This is the fixed foot of a belt tensioner, clamped to an engine bracket with 21 kN; 100,000 a year, -40 to 120 °C. Heights are from the bracket face, angles anticlockwise from the slack arm, seen from the front.

- Spindle: 17.08 mm knurled spigot, pressed in; its 27 mm flange seats at 10.8 mm.
- Bracket notch: 4.2 mm wide, at 107°, ending 31 mm out.
- Arm's cup: 48.4 mm bore, rim at 4 mm. Keep splash out.
- Arm's lug: 26.4 to 36 mm out, down to 0.8 mm, its inner corners rounded to 2.2 mm. Stop it at 330° and 265° against 45 N m.
- Spring: 5 mm wire, 18.3 mm mean radius, starting at 295.3° with its underside at 5.5 mm, rising 5.2 mm a turn anticlockwise. It spreads under load.
- Damper shoe: 235° to 295°, underside at 5.5 mm, pushed clockwise with 820 N. Its lining spans 211° to 319°. Locate it loosely by its 4 mm hole, 18.3 mm out at 265°.

So many seats at different heights suit a die casting in A380, with the bracket face, the foot's face and the 17 mm bore turned afterwards. Six pockets core out the deck from behind and leave 3.2 mm above them.

The deck is 0.4 mm smaller in radius than the cup's bore and reaches 1.5 mm into it, as a labyrinth. Beside the damper it goes on as a lip up to 10.3 mm.

Three pads of rising height carry the first half turn of the spring, and a wall 0.1 mm outside the wire backs it as it spreads. A 7 mm wide key with its face at 235° takes the shoe's push. A 2.5 mm peg in the shoe's 4 mm hole leaves 0.75 mm of play.

The stops reach 36 mm out and meet the lug about 32 mm out on average, where 45 N m is only about 1.4 kN. They keep their full reach for 17°, then run out into the rim, with 2.8 mm radii at the roots of their faces. A 4 mm tab fits the notch.

The model, in FreeCAD:

```python
"""Base."""

import math

import FreeCAD as App
import Part
from FreeCAD import Vector

TRAVEL = 50  # degrees from stop to stop
DRAFT, EDGE = 1.5, 0.8  # cast walls, and the radius of their edges
STOCK, LEAD = 0.5, 0.5  # stock on cast faces that are cut; chamfer on fits
DRUM_D = 48.4
FLOOR_Z = 43
LUG_FROM = 315
LUG_SPAN = 15
LUG_R = 36
STOP_DRAFT = 0.8
BASE_R, BASE_T = 26, 2.6
TAB_AT, TAB_W, TAB_R = 107, 4, 30.3  # sets the base's angle in the engine's bracket
WIDE_R, WIDE_FROM, NOTCH = 26.8, 42, (140.5, 211.5)  # the rim is wider on both sides of the tab, as far as its notch
EAR_Z, EAR_SPAN = 3.1, 52  # the two stops run out into the rim as buttresses
EAR_TIP, EAR_ROOT = 17, 2.8  # degrees for which a stop keeps its full height; the radius at the root of its face
SILL_R = 25.6  # between the stops the rim passes inside the lug and covers the cup's mouth
DECK_R, DECK_Z = DRUM_D / 2 - 0.4, 5.5  # labyrinth: the deck reaches into the cup's mouth all round
LIP_R, LIP_Z = 21.8, 10.3  # and goes on as a lip beside the damper
RELIEF_D, RELIEF_H = 21, 0.4  # the base grips the engine on a ring outside this
CELLS, CELL_R, CELL_SPAN, CELL_H = 6, (15, 21), 44, 2.3  # the deck is cored out from behind
FOOT_R, FOOT_Z, FOOT_BORE = 13.5, 10.8, 17
WIRE = 5
COIL_R = 18.3
TURNS = 6.25
SEAT_W, KEY_W = 6, 7  # pads under the end coils, and the abutments
BACKING_R, BACKING_SPAN = COIL_R + WIRE / 2 + 0.1, 76  # each end coil is backed a quarter turn from its end, in the base by a wall of this span
PITCH = (FLOOR_Z - DECK_Z - WIRE) / TURNS
SHOE_AT, SHOE_SPAN = 265, 60  # the shoe pushes the way the belt does; its span from key to spring
WING_R = 21.5
BAND_SPAN = 108
PEG_D = 2.5
SPRING_FROM = SHOE_AT + SHOE_SPAN / 2 + 0.3

ORIGIN, UP = Vector(0, 0, 0), Vector(0, 0, 1)


def polar(r, degrees):
    return r * math.cos(math.radians(degrees)), r * math.sin(math.radians(degrees))


def turned(*corners):
    """A body of revolution about z, from corners (r, z) or (r, z, radius)."""
    points = [Vector(c[0], 0, c[1]) for c in corners]
    body = Part.Face(Part.makePolygon(points + points[:1])).revolve(ORIGIN, UP, 360)
    for c, point in zip(corners, points):
        if len(c) > 2:
            rings = [e for e in body.Edges if e.isClosed() and e.Vertexes[0].Point.isEqual(point, 1e-5)]
            body = body.makeFillet(c[2], rings)
    return body


def drafted(corners, z, height, angle):
    """A convex plan at z, with its corners counterclockwise, drawn up by height, and narrowing by the draft angle."""
    body = Part.makeBox(200, 200, height, Vector(-100, -100, z))
    for (x0, y0), (x1, y1) in zip(corners, corners[1:] + corners[:1]):
        inside = Part.makeBox(400, 200, 200, Vector(-200, 0, -100))
        inside = inside.rotated(ORIGIN, Vector(1, 0, 0), -angle)
        inside = inside.rotated(ORIGIN, UP, math.degrees(math.atan2(y1 - y0, x1 - x0)))
        body = body.common(inside.translated(Vector(x0, y0, z)))
    return body


def drafted_smooth(arcs, z, height, angle):
    """A drafted body on a plan of tangent arcs, counterclockwise, with straight lines between them where they don't touch.

    An arc is (x, y, radius, start, end): its centre, its radius, negative where the plan is hollow,
    and the directions in which the wall faces at its ends.
    """
    lean = height * math.tan(math.radians(angle))

    def point(arc, facing, level):
        dx, dy = polar(arc[2] - lean * level, facing)
        return Vector(arc[0] + dx, arc[1] + dy, z + height * level)

    walls, outlines = [], ([], [])
    for arc, following in zip(arcs, arcs[1:] + arcs[:1]):
        x, y, _, start, end = arc
        first = min(start, end)
        flank = Part.makeLine(point(arc, first, 0), point(arc, first, 1))
        walls.append(flank.revolve(Vector(x, y, 0), UP, abs(end - start)))
        for level in (0, 1):
            curve = Part.Arc(point(arc, start, level), point(arc, (start + end) / 2, level), point(arc, end, level))
            outlines[level].append(curve.toShape())

        a, b = [point(arc, end, level) for level in (0, 1)]
        c, d = [point(following, following[3], level) for level in (0, 1)]
        if (c - a).Length > 1e-6:
            walls.append(Part.Face(Part.makePolygon([a, c, d, b, a])))
            outlines[0].append(Part.makeLine(a, c))
            outlines[1].append(Part.makeLine(b, d))
    ends = [Part.Face(Part.Wire(outline)) for outline in outlines]
    return Part.Solid(Part.Shell(walls + ends))


def wedge(start, end, z, height, angle):
    """A drafted slice between two angles, less than half a turn apart."""
    points = [(0, 0)] + [polar(60, start + (end - start) * k / 4) for k in range(5)]
    return drafted(points, z, height, angle)


def sector(r0, r1, start, end, z, height, angle):
    """A drafted part of a ring, between two angles."""
    lean = height * math.tan(math.radians(angle))
    ring = turned((r0, z), (r1, z), (r1 - lean, z + height), (r0 + lean, z + height))
    return ring.common(wedge(start, end, z, height + 1, angle))


def rounded_sector(r0, r1, start, end, radius, z, height, angle):
    """A drafted part of a ring, between two angles, with its four corners rounded in plan."""
    inner, outer = r0 + radius, r1 - radius
    t0 = math.degrees(math.asin(radius / inner))
    t1 = math.degrees(math.asin(radius / outer))
    arcs = [
        (0, 0, r1, start + t1, end - t1),
        (*polar(outer, end - t1), radius, end - t1, end + 90),
        (*polar(inner, end - t0), radius, end + 90, end - t0 + 180),
        (0, 0, -r0, end - t0 + 180, start + t0 + 180),
        (*polar(inner, start + t0), radius, start + t0 + 180, start + 270),
        (*polar(outer, start + t1), radius, start + 270, start + t1 + 360),
    ]
    return drafted_smooth(arcs, z, height, angle)


def pad(angle, r0, r1, width, z, height, lean=3):
    """A drafted radial rib that grows from z by height; one flank lies on the radius at angle."""
    y0, y1 = min(0, width), max(0, width)
    return drafted([(r0, y0), (r1, y0), (r1, y1), (r0, y1)], z, height, lean).rotated(ORIGIN, UP, angle)


def wide_rim():
    """The wider part of the rim, with the tab."""
    radius = 0.6
    root_r = WIDE_R + radius
    root = math.degrees(math.asin((TAB_W / 2 + radius) / root_r))
    tip_x, tip_y = TAB_R - radius, TAB_W / 2 - radius
    arcs = [
        (0, 0, WIDE_R, root, 360 - root),
        (*polar(root_r, -root), -radius, 360 - root, 270),
        (tip_x, -tip_y, radius, 270, 360),
        (tip_x, tip_y, radius, 0, 90),
        (*polar(root_r, root), -radius, 90, root),
    ]
    rim = drafted_smooth(arcs, -STOCK, BASE_T + STOCK, DRAFT)
    rim = rim.makeFillet(0.4, [e for e in rim.Edges if e.BoundBox.ZMin > BASE_T - 0.01])
    rim = rim.rotated(ORIGIN, UP, TAB_AT)
    return rim.common(wedge(WIDE_FROM, NOTCH[0], -STOCK, BASE_T + STOCK + 1, DRAFT))


def stops(far, free):
    """The sill inside the lug, and a stop at each of the two angles, whose back runs out into the rim."""
    height = EAR_Z + STOCK
    # the ends of the two stops, carried on until they meet in front of the sill
    half = (free - far + EAR_TIP) / 2
    meet_r = LUG_R * math.cos(math.radians(EAR_TIP / 2)) / math.cos(math.radians(half))
    plan = [
        (0, 0),
        polar(SILL_R, far - EAR_SPAN),
        polar(LUG_R, far - EAR_TIP),
        polar(meet_r, (far + free) / 2),
        polar(LUG_R, free + EAR_TIP),
        polar(SILL_R, free + EAR_SPAN),
    ]
    body = drafted(plan, -STOCK, height, STOP_DRAFT)
    # the lug's way between the stops opens upwards
    body = body.cut(rounded_sector(SILL_R, 60, far, free, EAR_ROOT, -STOCK, height, -STOP_DRAFT))
    sill_from = NOTCH[1] + 1
    return body.fuse(sector(FOOT_R, SILL_R, sill_from, sill_from + 20, -STOCK, height, STOP_DRAFT)).removeSplitter()


def base_casting():
    """Rim, tab and stops, the deck with its lip, the spindle's foot, the spring's seat, and key and peg for the shoe."""
    far, free, top = LUG_FROM - TRAVEL, LUG_FROM + LUG_SPAN, FOOT_Z + STOCK

    base = turned((0, -STOCK), (DECK_R + 0.2, -STOCK), (DECK_R, DECK_Z), (FOOT_R + 0.3, DECK_Z, EDGE), (FOOT_R, top), (0, top))
    parts = [wide_rim()]
    for start, end in ((NOTCH[1], far - 2), (free + 2, WIDE_FROM + 370)):
        parts.append(sector(FOOT_R, BASE_R, start, end, -STOCK, BASE_T + STOCK, DRAFT))
    parts.append(stops(far, free))

    lip = turned((LIP_R - 1, DECK_Z - 1), (DECK_R - 1, DECK_Z - 1), (DECK_R, DECK_Z), (DECK_R - 0.15, LIP_Z), (LIP_R + 0.2, LIP_Z), (LIP_R, DECK_Z, EDGE), (LIP_R - 1, DECK_Z))
    start, end = SHOE_AT + BAND_SPAN / 2 + 3, SHOE_AT - BAND_SPAN / 2 + 357
    middle = (start + end) / 2
    span = wedge(start, middle + 5, 0, LIP_Z + 1, 2).fuse(wedge(middle - 5, end, 0, LIP_Z + 1, 2))
    parts.append(lip.common(span))
    start, end = [SPRING_FROM + 90 + side * BACKING_SPAN / 2 for side in (-1, 1)]
    parts.append(sector(BACKING_R, LIP_R + 1, start, end, DECK_Z - 1, LIP_Z - DECK_Z + 1, DRAFT))

    for ahead in (55, 115, 180):
        parts.append(pad(SPRING_FROM + ahead, FOOT_R - 1, LIP_R + 1, SEAT_W, DECK_Z, PITCH * ahead / 360))
    parts.append(pad(SHOE_AT - SHOE_SPAN / 2, FOOT_R - 1, WING_R - 1.5, -KEY_W, DECK_Z, PITCH * 250 / 360, 1))
    peg = turned((0, DECK_Z), (PEG_D / 2, DECK_Z), (PEG_D / 2 - 0.15, DECK_Z + 3, 0.5), (0, DECK_Z + 3))
    parts.append(peg.translated(Vector(*polar(COIL_R, SHOE_AT), 0)))

    for part in parts:
        base = base.fuse(part).removeSplitter()

    r0, r1 = CELL_R
    for k in range(CELLS):
        start = 360 / CELLS * k
        base = base.cut(rounded_sector(r0, r1, start, start + CELL_SPAN, 1.5, -STOCK, CELL_H + STOCK, 6))

    return base.cut(turned((0, -STOCK), (RELIEF_D / 2 + 0.3, -STOCK), (RELIEF_D / 2, RELIEF_H, 0.5), (0, RELIEF_H)))


r = FOOT_BORE / 2
# the engine's face, the foot's face, and the bore for the spindle
result = (
    base_casting()
    .common(Part.makeBox(100, 100, FOOT_Z, Vector(-50, -50, 0)))
    .cut(turned((0, 0), (r, 0), (r, FOOT_Z - LEAD), (r + LEAD, FOOT_Z), (0, FOOT_Z)))
    .removeSplitter()
)
Part.show(result)
```
